- The lowest piece of a robot arm: it joins the first joint to a stand and lets in power and air.
- Datum: the stand's top face, on the arm's axis; z up.
- Stand: six M10 threads on a 178 circle, the first at 90°; two 8 mm dowels at 0° and 180° on the same circle, standing 7 proud; a 90 mm hole in the middle.
- Joint: a spigot of 136, bore 112, comes down to z = 35 and stands on its end. It has 18 radial M5 threads at z = 41.1, the first at 10°, and a 5 mm clocking pin at 0°. The joint's housing turns just above z = 50.
- A rubber band, 149 inside and 16 wide, covers those screws.
- Power socket, M40 thread, at x = -10; air fitting M10 x 1 at x = 30. Both are plugged from below.
- Load: 840 N m, tilting or turning. Splashes. 300 a year.

Nearly every face is round about one axis, so I turn the foot from 6061-T6 bar, then drill it and mill the scallops and the pin's slot. Paint covers the outside.

A tilt of 840 N m pulls the worst stand screw with 4 x 840 / (6 x 0.178) = 3.1 kN, which is light work for an M10. The flange is 204 across and rises as a cone to the joint. Scallops of 20 cut into that cone make room for the 16 mm heads and leave 14 of metal under them.

At the top is a 136 bore, 15 deep, with a ledge for the spigot's end. The wall round it is 6.5 thick and takes 18 countersinks, so the heads lie below the band. They sit at z = 41, 0.1 under the spigot's threads, so that the screws draw it down onto the ledge. A slot clears the clocking pin.

A 6 mm web closes the middle and carries both connectors. It sits 5 above the base, over the stand's hole, and the space above it is for bending the cables. The power socket's hole is 40.3, because 40.0, the size of the M40 thread itself, would leave no sure play.

The model, in CadQuery:

```python
"""Foot."""

import math
import cadquery as cq

CLEAR = {5: 5.5, 10: 11}
LEAD = 0.5  # lead-in chamfer
SINK = 0.2  # countersunk heads lie this far under the face
POINT = 140  # angle of a drill's point
BAND = 1.5

# spigot and radial screws of the arm's first two joints
OUTER, SPIGOT, BORE, DEPTH, BAND_WIDTH = 152, 136, 112, 15, 16
ROW, SCREW, SCREWS, PIN = 9, 5, 18, 5

FOOT_D, FOOT_H, FOOT_RIM, FOOT_SEAT = 204, 50, 10, 14
FOOT_PCD = 178
FOOT_BOLTS = 6
FOOT_SCALLOP = 20
FOOT_PIN = 8
FOOT_WEB = (5, 11)  # the web that carries the base socket
BASE_SOCKET, BASE_SOCKET_X, BASE_AIR_X = 40, -10, 30


def turned(points, x=0):
    """A round piece from its half section (radius, z), revolved about the upright axis at x."""
    return (
        cq.Workplane("XZ")
        .polyline([(x + r, z) for r, z in points])
        .close()
        .revolve(360, (x, 0), (x, 1))
    )


low, high = FOOT_WEB
seat = OUTER / 2 - BAND
edge = 0.3
foot = turned([
    (0, low),
    (OUTER / 2, low),
    (OUTER / 2, LEAD),
    (OUTER / 2 + LEAD, 0),
    (FOOT_D / 2 - LEAD, 0),
    (FOOT_D / 2, LEAD),
    (FOOT_D / 2, FOOT_RIM),
    (OUTER / 2, FOOT_H - BAND_WIDTH - 2),
    (OUTER / 2, FOOT_H - BAND_WIDTH),
    (seat, FOOT_H - BAND_WIDTH),
    (seat, FOOT_H - edge),
    (seat - edge, FOOT_H),
    (SPIGOT / 2 + LEAD, FOOT_H),
    (SPIGOT / 2, FOOT_H - LEAD),
    (SPIGOT / 2, FOOT_H - DEPTH),
    (BORE / 2, FOOT_H - DEPTH),
    (BORE / 2, high),
    (0, high),
])

# foot bolts, with room for their heads
scallops = (
    cq.Workplane("XY", origin=(0, 0, FOOT_SEAT))
    .polarArray(FOOT_PCD / 2, 90, 360, FOOT_BOLTS)
    .circle(FOOT_SCALLOP / 2)
    .extrude(FOOT_H)
)
bolts = (
    cq.Workplane("XY")
    .polarArray(FOOT_PCD / 2, 90, 360, FOOT_BOLTS)
    .circle(CLEAR[10] / 2)
    .extrude(FOOT_SEAT)
)
foot = foot.cut(scallops).cut(bolts)

# slot in the socket that takes the clocking pin
wide, deep = PIN + 0.1, ROW + PIN / 2 + 0.5
slot = cq.Workplane("XY").box((OUTER - SPIGOT) / 2 + 2, wide, deep, centered=(True, True, False))
foot = foot.cut(slot.translate(((OUTER + SPIGOT) / 4, 0, FOOT_H - deep)))

# reamed holes for the foot's pins
ream, core = (FOOT_PIN + 0.05) / 2, (FOOT_PIN - 0.05) / 2
pin = turned([
    (0, -0.1),
    (ream, -0.1),
    (ream, 9),
    (core, 9),
    (core, 10),
    (0, 10 + core / math.tan(math.radians(POINT / 2))),
], FOOT_PCD / 2)
foot = foot.cut(pin).cut(pin.rotate((0, 0, 0), (0, 0, 1), 180))

# base socket and air port in the web
ports = (
    cq.Workplane("XY", origin=(0, 0, low))
    .moveTo(BASE_SOCKET_X, 0)
    .circle((BASE_SOCKET + 0.3) / 2)  # play for the socket's thread
    .moveTo(BASE_AIR_X, 0)
    .circle(10 / 2)
    .extrude(high - low)
)
foot = foot.cut(ports)

# countersunk radial screws
row_z = FOOT_H - ROW
shank = CLEAR[SCREW] / 2
head = (2.24 * SCREW + 2 * SINK) / 2
screw = (
    cq.Workplane("XZ")
    .polyline([
        (SPIGOT / 2 - 0.5, row_z),
        (SPIGOT / 2 - 0.5, row_z + shank),
        (seat - (head - shank), row_z + shank),
        (seat + 0.1, row_z + head + 0.1),
        (seat + 0.1, row_z),
    ])
    .close()
    .revolve(360, (0, row_z), (1, row_z))
)
for k in range(SCREWS):
    foot = foot.cut(screw.rotate((0, 0, 0), (0, 0, 1), (180 + 360 * k) / SCREWS))

result = foot
```
